Between the motor and the reducer that swing our loading arm round there is one pair of gears. This is the large one.

It sits on the reducer's hollow input, whose flange face is the datum. The flange is 122 mm across and has a spigot of 83.96 mm, 6 mm high, with six M6 threads, 11 mm deep, on a 104 mm circle. A fixed 70 mm sleeve stands up through the middle. The pinion has 26 teeth of module 2, a 20° pressure angle and 24 mm of width, with its axis 127 mm away.

The chamber is 216 mm across and its ceiling is 30 mm above the datum. The gear turns at up to 1,000 rpm in grease, reverses constantly and carries 175 Nm at peak. There is no gear grinder in our shop. Yearly need: 300.

Centres at 127 mm leave 2 × 127 / 2 − 26 = 101 teeth. That makes 206 mm over the tips, 5 mm clear of the chamber wall. The count shares no factor with 26, so wear spreads over all the teeth.

Peak tooth force is 175 / 0.101 = 1.73 kN. Over a 22 mm face that is about 90 MPa at the root, easy for hardened 42CrMo4. The blank is turned and drilled, then hobbed and induction-hardened. The flanks stay unground, so I thin each tooth by 0.08 mm to keep the pair from binding.

The bore is ground to 84 mm and centres the gear on the spigot, which leaves the screws only to clamp. Six M6 share 175 / 0.052 = 3.4 kN, or 560 N each, which friction holds. Their heads are sunk 7 mm, so nothing stands above the gear and 8 mm remains to the ceiling.

The model, in CadQuery:

```python
"""Swing gear."""

import math
import cadquery as cq

LEAD_IN = 0.5
CLEARANCE = {3: 3.4, 4: 4.5, 5: 5.5, 6: 6.6, 8: 9, 10: 11, 12: 13.5, 16: 17.5, 20: 22}


def polar(r, angle):
    return r * math.cos(math.radians(angle)), r * math.sin(math.radians(angle))


SWING_GEAR = (2, 101, 22)
PRESSURE_ANGLE, BACKLASH = 20, 0.08  # the flanks stay as hobbed and hardened, as the shop has no gear grinder


def tip_radius(module, teeth):
    return module * (teeth / 2 + 1)


def tooth_gaps(module, teeth, width):
    """Involute gaps from z = 0 to the gear's width; a tooth stands on +x."""
    pitch, angle = module * teeth / 2, math.radians(PRESSURE_ANGLE)
    radii = (pitch - 1.25 * module, pitch, pitch + 1.15 * module)
    rolls = [math.acos(min(1, pitch * math.cos(angle) / r)) for r in radii]
    halves = [
        math.degrees((math.pi * module / 2 - BACKLASH) / (2 * pitch) + math.tan(angle) - angle - math.tan(a) + a)
        for a in rolls
    ]
    near = [polar(r, h) for r, h in zip(radii, halves)]
    far = [polar(r, 360 / teeth - h) for r, h in zip(radii, halves)]
    gap = (
        cq.Workplane("XY")
        .moveTo(*near[0])
        .threePointArc(near[1], near[2])
        .lineTo(*far[2])
        .threePointArc(far[1], far[0])
        .close()
        .extrude(width)
        .val()
    )
    return cq.Workplane("XY").polarArray(0, 0, 360, teeth).eachpoint(lambda loc: gap.moved(loc))


SWING_GEAR_BORE = 84
module, teeth, width = SWING_GEAR

result = (
    cq.Workplane("XY")
    .circle(tip_radius(module, teeth))
    .circle(SWING_GEAR_BORE / 2)
    .extrude(width)
    .edges(cq.selectors.RadiusNthSelector(0))
    .chamfer(LEAD_IN)
)

# screws, with their heads sunk into the top
result = (
    result.faces(">Z")
    .workplane(origin=(0, 0, width))
    .polarArray(104 / 2, 0, 360, 6)
    .cboreHole(CLEARANCE[6], 11, 7)
)

result = result.cut(tooth_gaps(module, teeth, width))
```
